Please design the top of a tracked robot's sealed hull. It also covers most of each track. Datum: the robot's middle, x across, y to the rear.

The hull sides have their outer faces at x = ±225 and run from y = -735 to 795. Bulkheads stand below at y = -350 and 215. The tracks lie between x = ±235 and ±385, their tread 27 mm under your part.

A battery 520 long, with feet 340 wide, centred at y = -82, must lift out. So must two drives behind y = 215. Each bay gets its own gasketed lid. Ten M12 glands and one M20 go in ahead of the battery.

The upper body stands at x = ±300 from y = -465 to 617 with 3 kN in all. Its M6 screws are at x = ±316, y = -370, -60, 250 and 560. The nose cover's are at (±265, -694.5) and (±307, -505.5).

It meets mud and hoses. Five a year.

One flat plate can close the hull and form both fenders, with no joint to leak between them. I cut it from 5 mm aluminium 5052 by laser, weld it all round and powder coat it. It ends 5 mm behind the hull's tail, which leaves a ledge for the weld.

The upper body's walls stand 75 mm outside the hull sides, so the fenders carry them as cantilevers. With 1.5 kN a side that is 112 N m on a strip 1,082 mm long and 5 mm thick: 25 MPa.

Two openings, 410 mm wide and 652 and 547 mm long, pass battery and drives. The 40 mm web between them lies on the rear bulkhead. Round tongues reach into each opening's ends and carry the end screws of its lid. In all, 26 holes of 9 mm take rivet nuts for the lids. Twelve holes of 8.7 mm take pressed-in M6 nuts for upper body and nose.

The part in CadQuery (millimetres):

```python
"""Deck. The hull's top and both fenders."""

import cadquery as cq

CLINCH = {3: 4.2, 4: 5.4, 5: 6.4, 6: 8.7}
RIVET_NUT_D = 9
PANEL_HOLE = 20.5
SMALL_HOLE = 12.5
TRACK_X, TRACK_W = 310, 150
NOSE_Y = -735
DECK_T, FENDER_FROM, DECK_TO = 5, -527, 800
FENDER_X = TRACK_X + TRACK_W / 2
OPENING_X = 205
LID_X = 250
LID_LAP = 18
LID_SCREW_X = 238
LID_SCREW_PITCH = 160
BATTERY_LID, DRIVE_LID = (-475, 213), (217, DECK_TO)
GLAND_ROWS = (-500, -535)  # in the fixed deck, so that no lead is tied to the battery lid
BOARD_GLANDS = {plug: (x, GLAND_ROWS[k % 2]) for k, (plug, x) in enumerate({1: 30, 7: 50, 8: 70, 4: 90, 5: 110, 10: 130}.items())}
RELAY_GLANDS, CHARGE_GLAND = [(x, GLAND_ROWS[k % 2]) for k, x in enumerate((-110, -85, -60, -35))], (-165, GLAND_ROWS[0])
DECK_GLANDS = [*BOARD_GLANDS.values(), *RELAY_GLANDS]
BODY_X = 300
SEAM_Y = -465
NOSE_X = 240
BODY_FOOT = 26
FOOT_SCREW = 16
BODY_SCREWS = [(s * (BODY_X + FOOT_SCREW), y) for s in (1, -1) for y in (-370, -60, 250, 560)]
SIDES = (1, -1)


def corners(w, h, at=(0, 0)):
    return [(at[0] + i * w / 2, at[1] + j * h / 2) for i, j in ((-1, -1), (1, -1), (1, 1), (-1, 1))]


def spread(first, last, count):
    return [first + (last - first) * k / (count - 1) for k in range(count)]


def mirrored(points):
    """A closed outline from its +x half."""
    return [*points, *[(-x, y) for x, y in reversed(points)]]


def side_screws(span):
    first, last = span[0] + 30, span[1] - 30
    return [(s * LID_SCREW_X, y) for s in SIDES for y in spread(first, last, round((last - first) / LID_SCREW_PITCH) + 1)]


def end_screws(span):
    return corners(LID_SCREW_PITCH, span[1] - span[0] - 2 * LID_LAP, (0, sum(span) / 2))


def lid_screws(span):
    return side_screws(span) + end_screws(span)


def lid_opening(span, depth):
    tabs = cq.Workplane("XY").pushPoints(end_screws(span)).circle(LID_X - LID_SCREW_X).extrude(depth)
    return (
        cq.Workplane("XY", origin=(0, sum(span) / 2, 0))
        .rect(2 * OPENING_X, span[1] - span[0] - 2 * LID_LAP)
        .extrude(depth)
        .edges("|Z")
        .fillet(6)
        .cut(tabs)
    )


def nose_screws():
    return [(s * (NOSE_X + FOOT_SCREW + (BODY_X - NOSE_X) * f), NOSE_Y + (SEAM_Y - NOSE_Y) * f) for s in SIDES for f in (0.15, 0.85)]


flare = (BODY_X - NOSE_X) * (FENDER_FROM - NOSE_Y) / (SEAM_Y - NOSE_Y)
deck = (
    cq.Workplane("XY")
    .polyline(mirrored([(NOSE_X + BODY_FOOT, NOSE_Y), (NOSE_X + BODY_FOOT + flare, FENDER_FROM), (FENDER_X, FENDER_FROM),
                        (FENDER_X, DECK_TO)]))
    .close()
    .extrude(DECK_T)
    .edges("|Z")
    .fillet(5)
)
for span in (BATTERY_LID, DRIVE_LID):
    deck = deck.cut(lid_opening(span, DECK_T))
    deck = deck.pushPoints(lid_screws(span)).circle(RIVET_NUT_D / 2).cutBlind(DECK_T)
deck = (
    deck.pushPoints(BODY_SCREWS + nose_screws()).circle(CLINCH[6] / 2).cutBlind(DECK_T)
    .pushPoints(DECK_GLANDS).circle(SMALL_HOLE / 2).cutBlind(DECK_T)
    .pushPoints([CHARGE_GLAND]).circle(PANEL_HOLE / 2).cutBlind(DECK_T)
)

result = deck
```
